Design the moving closure of a vacuum valve. With the valve shut, the seat's face is z = 0; it is flat from 20 to 29.2 mm diameter.

A rubber ring, 21.5 × 1.5 mm, seals on it. A loose keeper holds the ring from inside: its cone is 21.9 mm across at z = 0 and 19.1 mm at z = 1.15, where its flat back rests. An M3 screw on the axis holds the keeper and reaches 4 mm beyond that back.

The stem comes from above, 7.94 mm across, ending at z = 10, with a 3.2 mm cross hole at z = 15. It pushes down with 175 N and must pull the piece up against 42 N. The lift is 8 mm; a fixed wall lies at z = 30, and the surrounding bore is 36 mm. Gas must not leak through the piece when shut. Oil vapour is present. 200 a year.

Gas could leak from the stem's socket to the keeper's thread, so both are blind, with about 3 mm of solid metal between them. Stainless stands the oil vapour, and every main face is turned.

The head is 30 mm across and 5 mm thick. Its underside has a recess 24.6 mm across and 1.15 mm deep. The 1.5 mm ring stands 0.35 mm proud there and is squeezed 23 % before the metal rim meets the seat. The rim, not the rubber, then sets the shut position. Between recess and keeper the mouth is 1.35 mm wide, less than the cord, so the ring can't be drawn out.

A 14 mm boss holds the stem in an 8 mm socket, and the stem pushes on the socket's floor. A 3 mm cross hole takes a press-fit pin for the upward pull. The boss ends at z = 20, so at full lift 2 mm remains to the wall above.

The model, in CadQuery:

```python
"""Poppet."""

import cadquery as cq

EDGE = 0.4
POPPET_D = 30
POPPET_T = 5
POPPET_BOSS = 14
POPPET_H = 20
POPPET_FLOOR = 10
PIN_D = 3
PIN_UP = 5
POPPET_RECESS = 24.6
KEEPER_T = 1.15
KEEPER_TAP = 5
STEM_D = 8
PITCH = {3: 0.5, 4: 0.7, 5: 0.8, 6: 1, 8: 1.25, 10: 1.5}
CORE = {3: 2.5, 4: 3.3, 5: 4.2, 6: 5, 8: 6.8, 10: 8.5}


def drilled_depth(m, thread):
    return thread + 1.6 * PITCH[m]


part = (
    cq.Workplane("XY")
    .circle(POPPET_D / 2)
    .extrude(POPPET_T)
    .faces("<Z").edges().chamfer(0.3)
    .faces(">Z").edges().chamfer(EDGE)
    .faces(">Z").workplane()
    .circle(POPPET_BOSS / 2)
    .extrude(POPPET_H - POPPET_T)
    .faces(">Z").edges().chamfer(EDGE)
    .faces(">Z").workplane()
    .hole(STEM_D, POPPET_H - POPPET_FLOOR)
    .faces("<Z").workplane()
    .hole(POPPET_RECESS, KEEPER_T)
)

# A blind thread and its core hole
part = (
    part.copyWorkplane(cq.Workplane("XY", origin=(0, 0, KEEPER_T)))
    .circle(3 / 2)
    .cutBlind(KEEPER_TAP)
    .copyWorkplane(cq.Workplane("XY", origin=(0, 0, KEEPER_T)))
    .circle(CORE[3] / 2)
    .cutBlind(drilled_depth(3, KEEPER_TAP))
)

pin_hole = (
    cq.Workplane("XZ", origin=(0, 0, POPPET_FLOOR + PIN_UP))
    .circle(PIN_D / 2)
    .extrude(POPPET_BOSS, both=True)
)

result = part.cut(pin_hole)
```
